Background: an upright shaft drives a film-pulling wheel at its top from a mitre gear at its foot, and passes the drive to a neighbouring shaft through a spur gear.

Heights are from the top face of the upper bearing, up positive:

- Bearings 15 × 32 × 9: 0 to −9 and −66 to −75. The shaft must be held both ways along its axis.
- Wheel hub, bore 15: +20 to +51, its underside located at +20. Nothing may stand above the wheel.
- Spur gear, bore 15: −88 to −112.
- Mitre gear, bore 15: −112 to −138. Its teeth mesh at −135.5, 21.5 mm from the axis.
- All three hubs have 5 mm keyways, which must line up so that the teeth mesh.
- A ring heater and its stool surround the shaft above the bearing, with a 32 mm bore.

Loads: 190 N sideways at +43, and 31 N m if the film drive stalls. The wheel runs at about 120 °C. Quantity: 600 a year.

A stall of the drive sizes this shaft. At a key seat 3 mm deep, a 15 mm shaft keeps at least a 12 mm round core. 31 N m then gives 16 × 31,000/(π × 12³) = 91 MPa in shear. The wheel bends the shaft little: 190 N at 43 mm is 8 N m, or about 25 MPa.

The mitre gear bends it far more. 31 N m at 21.5 mm is 1,440 N on its teeth, 60 mm below the circlip groove. That is 86 N m, or 32 × 86,000/(π × 14.3³) = 300 MPa. With the torque's 54 MPa in shear there, it comes to √(300² + 3 × 54²) = 314 MPa. Untreated C45 yields at about 305 MPa, so a stall can bend the shaft for good. Before it is made, the steel must change to 42CrMo4, quenched and tempered, which yields at 750 MPa in bar of this size. The shape stays.

It is turned from bar between centres, 186 mm long. The stretch through the bearings is 15.012 mm for a press fit. The ends are 14.98 mm, so the hubs slide on.

A 20 mm collar from 0 to +20 does two jobs: it rests on the upper bearing and sets the wheel's height, and it clears the heater's bore by 6 mm all round. A circlip groove under the lower bearing stops the shaft from lifting. Three closed key seats are milled in one line. The top ends 1 mm below the wheel's face.

CAD program (build123d, mm):

```python
"""Fixed fin shaft. z is the height over the floor; the upper bearing's top face, from which the brief counts, lies at z = 764."""

import math
from build123d import *

KEYS = {15: (5, 5, 3, 2.3, 16), 18: (6, 6, 3.5, 2.8, 20), 20: (6, 6, 3.5, 2.8, 20), 25: (8, 7, 4, 3.3, 20)}  # DIN 6885: width, height, depth in shaft, in hub, length
PRESS = 0.012  # m5, the interference of a bearing's ring
SLIP = 0.02  # f6 at 15 mm, off a shaft under a keyed hub
SHAFT_CLIPS = {10: (1, 9.6, 1.1, 3.3, 1.8), 12: (1, 11.5, 1.1, 3.3, 1.8), 15: (1, 14.3, 1.1, 3.6, 2.2), 16: (1, 15.2, 1.1, 3.7, 2.2), 20: (1.2, 19, 1.3, 4, 2.6), 25: (1.2, 23.9, 1.3, 4.4, 3)}  # DIN 471: thickness, groove, its width, lug, back
CUT = Mode.SUBTRACT
RIGHT = (1, 0, 0)
REAR = (0, 1, 0)
UP = (0, 0, 1)
ALONG = {"X": RIGHT, "Y": REAR, "Z": UP}


def across(axis, at):
    return {"X": Plane.YZ.offset(at), "Y": Plane.XZ.offset(-at), "Z": Plane.XY.offset(at)}[axis]


def oblong(u0, u1, v0, v1, radius=0):
    return [(u0, v0, radius), (u1, v0, radius), (u1, v1, radius), (u0, v1, radius)]


def outline(corners):
    """A sketch through corners (u, v) or (u, v, radius)."""
    spots, stops = [Vector(c[0], c[1]) for c in corners], []
    for k, (here, corner) in enumerate(zip(spots, corners)):
        radius = corner[2] if len(corner) > 2 else 0
        back, on_ = (spots[k - 1] - here).normalized(), (spots[(k + 1) % len(spots)] - here).normalized()
        half = math.radians(back.get_angle(on_)) / 2
        stops.append((here + back * radius / math.tan(half), here + (back + on_).normalized() * (radius / math.sin(half) - radius), here + on_ * radius / math.tan(half)) if radius else (here,))
    with BuildSketch(mode=Mode.PRIVATE) as sketch:
        with BuildLine():
            for before, stop in zip(stops[-1:] + stops, stops):
                if (stop[0] - before[-1]).length > 1e-6:
                    Line(before[-1], stop[0])
                if len(stop) > 1:
                    ThreePointArc(*stop)
        make_face()
    return sketch.sketch


def prism(axis, start, end, corners, mode=Mode.ADD):
    """Extrudes an outline, or a sketch, along an axis."""
    start, end = sorted((start, end))
    extrude(across(axis, start) * (outline(corners) if isinstance(corners, list) else corners), end - start, ALONG[axis], mode=mode)


def slot(axis, start, end, width, first, last, mode=CUT):
    """A slot with round ends, from centre to centre."""
    with BuildSketch(mode=Mode.PRIVATE) as sketch:
        SlotCenterPoint(((first[0] + last[0]) / 2, (first[1] + last[1]) / 2), last, width)
    prism(axis, start, end, sketch.sketch, mode)


def turned(profile, mode=Mode.ADD):
    """Revolves corners (radius, z) about z."""
    revolve(Plane.XZ * outline(profile), Axis.Z, mode=mode)


def stepped(start, *steps, bore=0, edge=0.5):
    """A turned piece along z from start, in steps (diameter, to z), with both ends chamfered."""
    corners, z = [], start
    for diameter, end in steps:
        corners, z = corners + [(diameter / 2, z), (diameter / 2, end)], end
    (first, _), (last, _) = corners[0], corners[-1]
    turned([(bore / 2, start), (first - edge, start), (first, start + edge), *corners[1:-1], (last, z - edge), (last - edge, z), (bore / 2, z)])


def groove(start, end, inner, outer):
    turned(oblong(inner / 2, outer / 2, *sorted((start, end))), CUT)


def shaft_groove(diameter, start, way=1):
    """For a circlip that lies against what ends at start."""
    groove(start, start + way * SHAFT_CLIPS[diameter][2], SHAFT_CLIPS[diameter][1], diameter + 1)


def key_seats(diameter, *middles):
    """Closed seats on the +x side of a shaft."""
    width, _, depth, _, length = KEYS[diameter]
    for z in middles:
        slot("X", diameter / 2 - depth, diameter / 2, width, (0, z - (length - width) / 2), (0, z + (length - width) / 2))


FIN_RADIUS = 40
LINE = (FIN_RADIUS, 607)
FIN_PLATE_Z, FIN_BLOCK_TOP, FIN_WHEEL_Z, FIN_FACE = (678, 688), 764, 800, 15  # the wheel's face is 15 wide
FIN_GEAR_Z = 676
FIN_CLIP_Z = FIN_PLATE_Z[1] + 1
bottom = LINE[1] + 21
keys = [LINE[1] + 34]

with BuildPart() as shaft:
    stepped(bottom, (15 - SLIP, FIN_CLIP_Z), (15 + PRESS, FIN_BLOCK_TOP), (20, FIN_WHEEL_Z - 16), (15 - SLIP, FIN_WHEEL_Z + FIN_FACE - 1))
    shaft_groove(15, FIN_CLIP_Z, -1)
    key_seats(15, FIN_WHEEL_Z, FIN_GEAR_Z - 12, *keys)

result = shaft.part
```
